The flight controller of a quadcopter senses motion, so it must float on rubber, away from the vibration of the frame. It weighs 65 g, has a flat base of 60 × 46 mm, and is stuck down with foam tape. This part carries it on four rubber balls, 12 mm across, which stand at x ±41, y ±27 from the controller's middle; each ball has a neck that snaps into a 7 mm hole in a 1.5 mm panel. It sits under a cover, out of the rain, and 200 a year are needed.

The balls' grooves settle the thickness: a 1.5 mm sheet, flat and without bends. In 6061-T6 that is stiff enough for 65 g, and a laser cuts outline and holes in one go, so the four seats stay true to one another.

The plate is 98 × 70 mm. This leaves 4.5 mm of metal outside each 7 mm hole, and the whole 12 mm ball bears on the plate. The controller's edge stays clear of the balls' lips.

A window of 40 × 26 mm in the middle saves weight where nothing is needed. It leaves a rim 10 mm wide all round under the controller for the tape. Corners of 8 mm radius, inside and out, leave no sharp points near wires.

CAD program (build123d, mm):

```python
"""Controller tray."""

from build123d import *

WINDOW_R = 8
FC_SIZE = (60, 46, 16)
FC_TRAY = (98, 70)
FC_TRAY_T = 1.5
DAMPERS = tuple((x, y) for x in (-41, 41) for y in (-27, 27))
DAMPER_HOLE = 7


def windows(places):
    for x, y, width, length in places:
        with Locations((x, y)):
            RectangleRounded(width, length, WINDOW_R, mode=Mode.SUBTRACT)


def holes(places, diameter):
    with Locations(*places):
        Circle(diameter / 2, mode=Mode.SUBTRACT)


with BuildPart() as tray:
    with BuildSketch():
        RectangleRounded(*FC_TRAY, WINDOW_R)
        holes(DAMPERS, DAMPER_HOLE)
        windows([(0, 0, FC_SIZE[0] - 20, FC_SIZE[1] - 20)])
    extrude(amount=FC_TRAY_T)

result = tray.part
```
